A grill's cast firebox hangs between the two ends of a sheet steel frame, on one of these at each end. Take the frame's upright inner face as datum, and the bracket's middle as the centre line.

- The face is steel, 440 long, and reaches from 36 below the bracket's top level to 34 above it. Nothing may hang below it.
- Two firebox feet: M6 screws from below, 87 in from the face and 90 to each side, on insulating spacers 14 in diameter.
- The firebox reaches 250 °C. Its feet move 1.6 mm away from its middle, which lies 387 in from the face on the centre line.
- Worst load: 300 N down on one foot, when someone leans on the open lid.
- A heat shield stands on top, held by two 4.2 mm screws from below, 42 in and 70 to each side.
- Number: 5,000 a year.

The load sits 87 mm out from the wall, so the bracket is a cantilever and needs depth more than thickness. I make it a shelf, 105 × 210, with side walls 30 mm deep and a back wall to weld to the frame.

One foot at 300 N gives 300 × 87 = 26,100 N·mm. The side walls are welded to the frame too, and there the folded corner leaves them only 27 deep. The nearest one alone, 27 × 1.5, has a section modulus of 182 mm³, so it sees 143 MPa before the shelf helps. A 12 mm lip stiffens the free edge.

The foot holes are slots, 6.6 wide with 4 mm between centres, and they point at the firebox's middle. The hot casting can then move its 1.6 mm without bending the bracket. The shield's holes are plain, 4.5 mm.

Galvanised sheet, laser cut and folded, suits the number, and it is powder coated after welding.

CAD program (OpenSCAD, mm):

```openscad
// Firebox bracket. A lipped shelf whose wall and gussets are welded to the frame's upright inner face

$fn = 96;

WIDTH = 780;
SHEET = 1.5;
BEND = 2 * SHEET;  // outside bend radius
CORNER_GAP = 0.2;  // gap between a gusset's end and the frame's face
M4_CLEAR = 4.5;
M6_CLEAR = 6.6;
BOX_SCREWS = [for (x = [-300, 300], y = [-90, 90]) [x, y]];
BRACKET_L = 105;
BRACKET_W = 210;
BRACKET_H = 30;
LIP_H = 12;
BRACKET_X = WIDTH / 2 - 2 * SHEET;
SHIELD_FEET = [for (y = [-70, 70]) [345, y]];

y = BRACKET_W / 2;
eps = 0.01;

// section of a sheet with a leg folded down at each end
module channel(width, left, right) {
    depth = max(left, right);

    module core()
        translate([BEND, -depth - BEND])
            square([width - 2 * BEND, depth]);

    intersection() {
        difference() {
            offset(r = BEND) core();
            offset(r = BEND - SHEET) core();
        }
        union() {
            translate([0, -left]) square([width / 2, left]);
            translate([width / 2, -right]) square([width / 2, right]);
        }
    }
}

// shelf with a gusset folded down at each side
module gussets()
    translate([-BRACKET_L + BEND, -y, 0])
        rotate([90, 0, 90])
            linear_extrude(BRACKET_L - 2 * BEND)
                channel(BRACKET_W, BRACKET_H, BRACKET_H);

// shelf with the wall at the frame and the lip at the far end
module wall()
    translate([-BRACKET_L, y - BEND, 0])
        rotate([90, 0, 0])
            linear_extrude(BRACKET_W - 2 * BEND)
                channel(BRACKET_L, LIP_H, BRACKET_H);

// the gussets run on beside the wall's bend, up to the frame's face, to be welded there
module tabs()
    for (side = [-y, y - SHEET])
        translate([-CORNER_GAP - BEND, side, -BRACKET_H])
            cube([BEND, SHEET, BRACKET_H - BEND]);

module slot(length, d)
    hull()
        for (x = [-1, 1] * (length - d) / 2)
            translate([x, 0]) circle(d = d);

difference() {
    union() {
        gussets();
        wall();
        tabs();
    }

    translate([0, 0, -SHEET - eps])
        linear_extrude(SHEET + 2 * eps) {
            // the slots point at the firebox's middle, so the hot casting can grow
            for (p = BOX_SCREWS)
                if (p.x > 0)
                    translate([p.x - BRACKET_X, p.y])
                        rotate(atan2(p.y, p.x))
                            slot(4 + M6_CLEAR, M6_CLEAR);

            // feet
            for (p = SHIELD_FEET)
                translate([p.x - BRACKET_X, p.y])
                    circle(d = M4_CLEAR);
        }
}
```
